A satellite compass must stand firmly on top of a boat's gantry. Its dome is 350 mm across and weighs 1.9 kg. In the middle of its flat base, 68 mm across, is a 5/8-11 UNC thread, 22 mm deep.

The gantry's top is 3 mm aluminium sheet with an 11 mm hole on the compass's axis, reachable from below. The compass's lead comes up 45 mm to one side of that axis, through a bush 20 mm across. Design the piece that joins compass and sheet.

In a head sea the boat slams with 5 g, which puts 95 N sideways on the dome, 90 mm above its base. The piece stands in spray and sun all year and is taken apart rarely. We build 20 boats a year.

Two different threads meet in one piece: an M10 bolt from below, which suits the 11 mm hole, and the compass's own 5/8-11 above. I turn it from stainless 316 bar, since a coating would be scraped off the threads.

The foot is 42 mm in diameter. It spreads the load on the thin sheet, stays inside the compass's base and leaves 14 mm to the lead's bush. It is 20 mm high, so that the M10 thread, 19 mm deep, ends below the stud; only the end of the drilled hole enters it.

The stud is 20 mm long. That is 2 mm less than the compass's thread is deep, so the stud's end never touches the bottom of it.

The slam bends the stud with 95 N x 90 mm = 8.6 N m. At the thread's 13 mm root, counted with the 8.5 mm drilled core, that is about 50 MPa.

The thread can't be cut right up to the shoulder, so on a plain stud the compass would jam about 3.5 mm above the foot instead of sitting firmly on it. The stud therefore has a groove 3.5 mm wide and 12.5 mm in diameter against the shoulder, turned before the thread. It leaves a 2 mm wall round the drilled core, where the slam's stress is about 57 MPa; 316 yields at about 200 MPa.

The stud is turned and threaded first, then the foot is faced, drilled and tapped.

The part in build123d (millimetres):

```python
"""Antenna stalk. Tapped M10 below, with the antenna's stud above."""

from build123d import *

STALK = (42, 20)
STALK_STUD = 20
STALK_TAP = 19
STALK_THREAD = (25.4 * 5 / 8, 25.4 / 11)  # 5/8-11 UNC, the thread of a GNSS antenna
STALK_GROOVE = (12.5, 3.5)  # across, wide: the thread runs out in it, so that the antenna sits on the foot


def outline(corners, grown=0):
    """A face through corners (u, v) or (u, v, radius)."""
    with BuildSketch(mode=Mode.PRIVATE) as face:
        Polygon(*[c[:2] for c in corners], align=None)
        for u, v, r in (c for c in corners if len(c) > 2 and c[2]):
            fillet(face.vertices().sort_by_distance((u, v, 0))[0], r)
        if grown:
            offset(amount=grown, kind=Kind.INTERSECTION)
    return face.sketch


def turned(corners):
    """A solid of revolution about z from (radius, height) corners."""
    with BuildPart(mode=Mode.PRIVATE) as part:
        revolve(Plane.XZ * outline(corners), Axis.Z)
    return part.part


(d, high), (neck, wide), top, r = STALK, STALK_GROOVE, STALK[1] + STALK_STUD, STALK_THREAD[0] / 2

result = turned([(0, STALK_TAP + 6.55), (4.25, STALK_TAP + 4), (4.25, STALK_TAP), (5, STALK_TAP), (5, 0), (d / 2, 0), (d / 2, high), (neck / 2, high), (neck / 2, high + wide), (r, high + wide), (r, top - 1.5), (r - 1.5, top), (0, top)])
```
